- Job: carries a drone's lift motor on its arm, and houses and cools the speed controller. 480 a year.
- Datum: rotor axis (z) meets arm axis (x, outward).
- Arm: 45 mm tube ending at x −115. A lower clamp half faces this part's underside at z 0 across a 0.5 mm gap, which lets it grip the tube: M4 at x −179.5, −152.5, −125.5, y ±28.
- Motor: foot 102 across at z 32, 38 mm pilot, four M5 on a 54 mm circle. Its underside reaches down to z 22.7.
- Controller: 72 x 66, centred at x 12, cooled through its top at z 21; M3 at (12 ± 24, ±39).
- Its motor plug is fitted by hand from above, under a 44 x 52 lid at x −92, z 42; M3 at (−92 ± 17.5, ±21).
- Bottom cover: M3 at (−72, ±33), (−16, ±54), (52, ±44).
- Lamp, 36 x 14, in the outer end.
- Loads: 370 N up, 20 N m about z. Drizzle, dust.

Motor seat, tube clamp and heat sink share one block of 6061, so heat has no joint to cross between the controller's seat and the outer walls. At 480 a year I mill it rather than buy a casting die.

The controller lies against two ledges at z 21. Between them the pocket goes up to z 28, which clears the motor's screw heads and shaft end. The deck above is 4 mm thick and the side walls are 2.5 mm. Pocket corners have radii of just over 4 mm, for an 8 mm cutter.

The clamp half is 75 mm long. Grooves along its top leave fins, with about 2 mm of metal over the tube at the thinnest.

The weak place is the neck, where a 26 x 36 mm hatch opens over the plugs. Lift bends it with 370 N x 105 mm = 39 N m. The 8 mm rails beside the hatch and the walls below them hold that to about 20 MPa.

The model, in CadQuery:

```python
"""Pod. One housing for tube clamp, motor seat and speed controller, open below; its walls and fins shed the controller's heat."""

import math
import cadquery as cq

CLEAR = {2.5: 2.9, 3: 3.4, 4: 4.5, 5: 5.5, 6: 6.6}  # clearance holes
LEAD_IN = 0.5
TUBE_D = 45
POD_START, POD_TUBE_END, POD_NECK_END, POD_NOSE = -190, -115, -62, 68
POD_NECK_W, POD_W, POD_NOSE_R, POD_WALL = 52, 120, 40, 2.5
POD_STEPS = [(-82, 26), (-76, 40), (-58, 42), (-50, 53), (-18, 60)]
POD_TOP, DECK_Z, DECK_T, POD_TAP = 42, 32, 4, 7
FIN_GROOVES = [(4.15, 25), (12.45, 24), (20.75, 17)]  # y, floor
FIN_GROOVE_W = 6.5
CAP_X, CAP_Y = (-179.5, -152.5, -125.5), 28
CAP_HOLES = [(x, y) for x in CAP_X for y in (-CAP_Y, CAP_Y)]
CAP_BOSS_R = 4.5
CAP_TAP = 9
BELLY_HOLES = [(x, s * y) for x, y in ((-72, 33), (-16, 54), (52, 44)) for s in (-1, 1)]
LID_X = -92
LID_HOLES = [(LID_X + x, y) for x in (-17.5, 17.5) for y in (-21, 21)]
POD_HATCH, POD_HATCH_R = (26, 36), 6
LAMP_W, LAMP_H = 36, 14
ESC_X = 12
ESC_TOP = 21
LEDGE_Y = 26
ESC_HOLES = [(ESC_X + x, y) for x in (-24, 24) for y in (-39, 39)]
SPIGOT_D = 38
MOTOR_HOLE_R = 27
MOTOR_HOLES = [(x * MOTOR_HOLE_R / math.sqrt(2), y * MOTOR_HOLE_R / math.sqrt(2)) for x in (-1, 1) for y in (-1, 1)]


def tapped(size, depth):
    """A blind tapped hole along -z: the thread at its major diameter, then the tap drill and its point."""
    pitch = {3: 0.5, 4: 0.7, 5: 0.8, 6: 1}[size]
    core, floor = (size - pitch) / 2, depth + 2 * pitch
    return (
        cq.Workplane("XZ")
        .polyline([(0, 0), (0, -floor - core * math.tan(math.radians(20))), (core, -floor), (core, -depth), (size / 2, -depth), (size / 2, 0)])
        .close()
        .revolve(360, (0, 0, 0), (0, 1, 0))
    )


def at_places(tool, places, z):
    """Copies of a tool at the given places, at height z."""
    shape = tool.val()
    return cq.Workplane("XY", origin=(0, 0, z)).pushPoints(places).eachpoint(lambda loc: shape.moved(loc))


def saddle(end):
    """The tube clamp, with its six screw bosses."""
    side = POD_NECK_W / 2
    reach = math.sqrt(CAP_BOSS_R**2 - (CAP_Y - side) ** 2)
    half = cq.Workplane("XY").moveTo(POD_START, 0).lineTo(POD_START, side)
    for x in CAP_X:
        half = half.lineTo(x - reach, side).threePointArc((x, CAP_Y + CAP_BOSS_R), (x + reach, side))
    return (
        half.lineTo(end, side)
        .lineTo(end, 0)
        .close()
        .extrude(POD_TOP)
        .edges("|Z")
        .edges(cq.selectors.BoxSelector((POD_START + 1, side - 0.1, -1), (end - 1, side + 0.1, POD_TOP + 1)))
        .fillet(6.2)
        .mirror("XZ", union=True)
    )


def housing():
    """The controller's housing, still solid."""
    half = [(POD_TUBE_END, POD_NECK_W / 2), *POD_STEPS, (POD_NOSE, POD_W / 2)]
    return (
        cq.Workplane("XY")
        .polyline([(x, -y) for x, y in half] + half[::-1])
        .close()
        .extrude(DECK_Z)
        .edges("|Z and >X")
        .fillet(POD_NOSE_R)
        .edges("|Z")
        .edges(cq.selectors.BoxSelector((POD_STEPS[0][0] - 1, -POD_W, -1), (POD_STEPS[-1][0] + 1, POD_W, DECK_Z + 1)))
        .fillet(8)
    )


def prism(outline, height):
    return cq.Workplane("XY").add(outline).toPending().extrude(height)


def rounded_room(room, radius, height):
    """What a cutter of that radius reaches of a room."""
    outline = room.faces("<Z").wires().val()
    return prism(outline.offset2D(-radius)[0].offset2D(radius)[0], height)


ceiling = DECK_Z - DECK_T
pod = housing()

room = prism(pod.faces("<Z").wires().val().offset2D(-POD_WALL)[0], ESC_TOP)
room = room.cut(cq.Workplane("XY").pushPoints(BELLY_HOLES).circle(4.5).extrude(ESC_TOP))
room = rounded_room(room, 4.2, ESC_TOP)

# the controller's case lies on these ledges, on heat-sink paste
ledges = (
    cq.Workplane("XY", origin=(ESC_X, 0, 0))
    .rarray(1, 2 * LEDGE_Y + 40, 1, 2)
    .rect(62, 40)
    .extrude(ESC_TOP)
    .edges("|Z")
    .fillet(4)
)
bay = rounded_room(room.cut(ledges), 4.1, ceiling)

neck = cq.Workplane("XY", origin=((POD_TUBE_END + POD_NECK_END) / 2, 0, 0)).box(
    POD_NECK_END - POD_TUBE_END, POD_NECK_W, POD_TOP, centered=(True, True, False)
)
pod = pod.union(saddle(POD_TUBE_END)).union(neck).cut(room).cut(bay)

tube = cq.Workplane("YZ", origin=(POD_START, 0, 0)).circle(TUBE_D / 2).extrude(POD_TUBE_END - POD_START + 8)
pod = pod.cut(tube)

for y, floor in FIN_GROOVES:
    grooves = (
        cq.Workplane("XY", origin=(POD_START, 0, floor))
        .pushPoints([(0, y), (0, -y)])
        .slot2D(2 * (POD_TUBE_END - POD_START - 3), FIN_GROOVE_W)
        .extrude(POD_TOP)
    )
    pod = pod.cut(grooves)

spigot = cq.Workplane("XY").circle(SPIGOT_D / 2).extrude(POD_TOP)
motor_holes = cq.Workplane("XY").pushPoints(MOTOR_HOLES).circle(CLEAR[5] / 2).extrude(POD_TOP)
hatch = cq.Workplane("XY", origin=(LID_X, 0, 0)).rect(*POD_HATCH).extrude(POD_TOP).edges("|Z").fillet(POD_HATCH_R)
lamp = cq.Workplane("XY", origin=(POD_NOSE, 0, 0)).box(12, LAMP_W, LAMP_H, centered=(True, True, False))
pod = pod.cut(spigot).cut(motor_holes).cut(hatch).cut(lamp)

for places, z, size, depth in ((CAP_HOLES, 0, 4, CAP_TAP), (BELLY_HOLES, 0, 3, POD_TAP), (ESC_HOLES, ESC_TOP, 3, POD_TAP)):
    pod = pod.cut(at_places(tapped(size, depth).rotate((0, 0, 0), (1, 0, 0), 180), places, z))
pod = pod.cut(at_places(tapped(3, POD_TAP), LID_HOLES, POD_TOP))

lead_in = cq.Solid.makeCone(SPIGOT_D / 2, SPIGOT_D / 2 + LEAD_IN, LEAD_IN, pnt=cq.Vector(0, 0, DECK_Z - LEAD_IN))
pod = pod.cut(cq.Workplane(obj=lead_in))

result = pod
```
